One folding propeller blade for a heavy spraying drone. Its rotor turns anticlockwise seen from above and has two blades.

Datum: the blade's pivot axis, which is parallel to the rotor axis and 35 mm from it. The blade turns on a steel bush, 9 mm outside, between a flat washer and a wave spring, both 22 mm across and 6 mm apart. It must swing 90° either way. The hub's square spacer reaches 15 mm from the rotor axis. Seen from above, the centre of the nearest propeller, which is the same size, is 856 mm away. The arm passes about 50 mm below.

Each rotor must lift 72 N at 2,350 rpm for no more than 2.8 N m, and 134 N at 3,200 rpm. Expect rain, dust and chemical mist. Contractors break blades, so they must be cheap. 60,000 a year, before spares.

A cheap blade with a twisted, cambered section means a moulding. I use PA6-GF30, whose glass makes it about three times as stiff as plain nylon.

The tip stands 384 mm from the pivot, which makes an 838 mm propeller and leaves 18 mm to its neighbour. The chord is widest, 79 mm, at 105 mm out, where the pitch is about 16°. Toward the tip it falls to 7° and less, as the speed rises.

The root is a 28 mm disc, 6 mm thick, with a 9.2 mm hole for the bush. It clears the spacer by 6 mm at any angle. A blade of about 85 g centred near 0.2 m pulls about 1.9 kN at 3,200 rpm. Across the hole, (28 - 9.2) x 6 = 113 mm² carries it at 17 MPa.

The steep inner sections are raised by up to 5.5 mm to straddle the pivot's plane, so their pull doesn't bend the neck. The neck has blunt edges for more section. Its bending under lift, and its fatigue life, are to be tested.

The model, in build123d:

```python
"""Blade CCW."""

import math
from build123d import *

DRAFT = 1
PROP_D = 838
PIVOT_X = 35
ROOT_T = 6
BLADE_ROWS = [(7, 11, -11, 0, 5.5, 0), (22, 13, -13, 0.5, 5.5, 0), (45, 18, -24, 8, 5.3, 1.3), (75, 26, -42, 19, 5, 3.2), (105, 29, -47, 22, 4.6, 4.2), (150, 28, -44, 16.5, 4.4, 4.2),
              (200, 25, -38, 11.4, 4, 3.7), (260, 21, -31, 7.6, 3.4, 3), (320, 17, -23, 4.9, 2.8, 2.3), (362, 12, -17, 3.2, 2.2, 1.6), (PROP_D / 2 - PIVOT_X, 3, -12, 1.5, 1.6, 0.7)]
ADD, CUT = Mode.ADD, Mode.SUBTRACT
FLAT = Location()
MIDDLE = [(0, 0)]


def tan(degrees):
    return math.tan(math.radians(degrees))


def revolved(*profile, at=MIDDLE, mode=ADD, on=FLAT):
    """Revolves a sketch of (radius, height) points about each place."""
    shape = Solid.revolve(Face(Wire.make_polygon([(r, 0, z) for r, z in profile])), 360, Axis.Z)
    add([on * Pos(x, y) * Rot(0, 0, 37) * shape for x, y in at], mode=mode)


def boss(d, z0, z1, at=MIDDLE, draft=DRAFT, mode=ADD, on=FLAT):
    revolved((0, z0), (d / 2, z0), (d / 2 - abs(z1 - z0) * tan(draft), z1), (0, z1), at=at, mode=mode, on=on)


def bore(d, z0, z1, at=MIDDLE, draft=0, on=FLAT):
    boss(d, z0, z1, at, draft, CUT, on)


CHORD = (0, 0.04, 0.15, 0.35, 0.6, 0.82, 1)
FULLNESS = (0, 0.45, 0.85, 1, 0.8, 0.42, 0)
EDGE_LAND, NECK_LANDS = 0.9, {7: 4.5, 22: 4, 45: 1.8}  # by span: the neck has blunt edges
LEAD_RISE = {22: 0.2, 45: 2.5, 75: 5.5, 105: 5.5, 150: 2}  # by span: the steep sections straddle the plane of the pivot, so that their pull doesn't bend the neck


def camber_line(row, hand):
    x, lead, trail, fall, _, camber = row
    return [Vector(x, hand * (lead + (trail - lead) * c), LEAD_RISE.get(x, 0) + 4 * camber * c * (1 - c) - fall * c) for c in CHORD]


hand = 1

sections = []
for row in BLADE_ROWS:
    land = NECK_LANDS.get(row[0], EDGE_LAND)
    rise = [Vector(0, 0, land + (row[4] - land) * f) / 2 for f in FULLNESS]
    upper, lower = ([p + h * s for p, h in zip(camber_line(row, hand), rise)] for s in (1, -1))
    skins = [Edge.make_spline(side, parameters=[math.sqrt(c) for c in CHORD]) for side in (upper, lower)]
    sections.append(Face(Wire([skins[0], Edge.make_line(upper[-1], lower[-1]), skins[1], Edge.make_line(lower[0], upper[0])])))
with BuildPart() as part:
    loft(sections)
    boss(28, 0, ROOT_T / 2)
    boss(28, 0, -ROOT_T / 2)
    bore(9.2, -ROOT_T / 2, ROOT_T / 2)

result = part.part
```
